Two of these shoes lock a swivelling vise to its base, together holding 200 N m, and drop free when their nuts are slackened half a turn, 0.875 mm. Taking distances from the swivel axis and heights from the underside of the base's lip, that lip spans 60 to 68.5 mm and carries 240 radial 90° grooves, 0.9 mm deep, which end at 65.2 mm; an M12 carriage bolt at 53 mm, with a 12.1 mm square neck and a 30 mm head, pulls the shoe up with 3.1 kN. The turning body above has a notch 30 mm wide from 24 to 66 mm, its roof 10 mm up, and within it a pocket from 24 to 35 mm whose roof is 18 mm up, both with 4.5 mm corner radii; 8,000 shoes are needed a year, working in grease and grit.

I make the shoe a lever. Its heel stands in the pocket about 28 mm out, its teeth meet the lip at about 62 mm, and the bolt pulls at 53 mm, so the teeth receive some 73% of the pull. Two shoes press with 4.5 kN, and the 45° flanks then hold about 280 N m even without friction.

The heel also keeps the shoe from turning with the bolt. It rises 17.9 mm, so it stays in its pocket when slack. The shoe is 29 mm wide, with 0.5 mm of play each side.

Under the bolt the plate is 12.4 mm thick. Beside the 13 mm square hole, 21 N m of bending gives about 50 MPa.

At 8,000 a year, fine radial grooves are cheaper pressed than milled, so it is sintered steel, complete with teeth and hole. The grooves have narrow flat roots, which spare the punch a feather edge.

The part in FreeCAD (millimetres):

```python
"""Lock pad. A toothed shoe, drawn about the swivel axis. Its heel stands in a pocket of the body, and bears on its roof.
z = 0 is the base's underside, 28 mm below the underside of its lip."""

from math import radians, sqrt, tan

import FreeCAD as App
import Part
from FreeCAD import Vector

FOOT_Z = 38
LOCK_X = 53
NOTCH_X = 24
NOTCH_W = 30
NOTCH_R = 4.5
POCKET_Z = 46
LIP_D = 120
LIP_Z = 28
TEETH = 240
TOOTH_DEPTH = 0.9
TOOTH_ANGLE = 90
PAD_Z, PAD_R, PAD_HEEL, PAD_PLAY, PAD_SQUARE = 16.5, 65, 31, 0.5, 13
PAD_GROOVES, PAD_ROOT = 20, 0.05  # flat roots spare the punch a feather edge


def upright_edges(shape):
    return [e for e in shape.Edges if e.BoundBox.ZLength > 1]


def vee(depth, angle, length, root):
    """A V groove below z = 0, from the origin along x, with a flat root."""
    slope = tan(radians(angle / 2))
    half = 1.1 * depth * slope
    flat = root * slope
    points = [
        Vector(0, -flat, root - depth),
        Vector(0, flat, root - depth),
        Vector(0, half, 0.1 * depth),
        Vector(0, -half, 0.1 * depth),
    ]
    return Part.Face(Part.makePolygon(points + points[:1])).extrude(Vector(length, 0, 0))


def pad_blank():
    x, y = NOTCH_X + PAD_PLAY, NOTCH_W / 2 - PAD_PLAY
    corner_x = sqrt(PAD_R**2 - y**2)
    a = Vector(x, -y, PAD_Z)
    b = Vector(corner_x, -y, PAD_Z)
    c = Vector(corner_x, y, PAD_Z)
    d = Vector(x, y, PAD_Z)
    outline = Part.Wire([
        Part.LineSegment(a, b).toShape(),
        Part.Arc(b, Vector(PAD_R, 0, PAD_Z), c).toShape(),
        Part.LineSegment(c, d).toShape(),
        Part.LineSegment(d, a).toShape(),
    ])
    blank = Part.Face(outline).extrude(Vector(0, 0, POCKET_Z - 0.1 - PAD_Z))
    blank = blank.makeFillet(NOTCH_R, [e for e in upright_edges(blank) if e.CenterOfMass.x < PAD_HEEL])
    return blank.makeFillet(1.5, [e for e in upright_edges(blank) if e.CenterOfMass.x > PAD_HEEL])


crest, step = LIP_Z + TOOTH_DEPTH, 360 / TEETH
pad = pad_blank().cut(Part.makeBox(PAD_R, PAD_R, FOOT_Z, Vector(PAD_HEEL, -PAD_R / 2, crest)))

groove = vee(TOOTH_DEPTH, TOOTH_ANGLE, 10, PAD_ROOT).translated(Vector(LIP_D / 2 - 2, 0, crest))
for i in range(PAD_GROOVES):
    angle = (i - (PAD_GROOVES - 1) / 2) * step
    pad = pad.cut(groove.rotated(Vector(0, 0, 0), Vector(0, 0, 1), angle))

square = Part.makeBox(PAD_SQUARE, PAD_SQUARE, FOOT_Z, Vector(LOCK_X - PAD_SQUARE / 2, -PAD_SQUARE / 2, 0))
square = square.makeFillet(1, upright_edges(square))

result = pad.cut(square).removeSplitter()
Part.show(result)
```
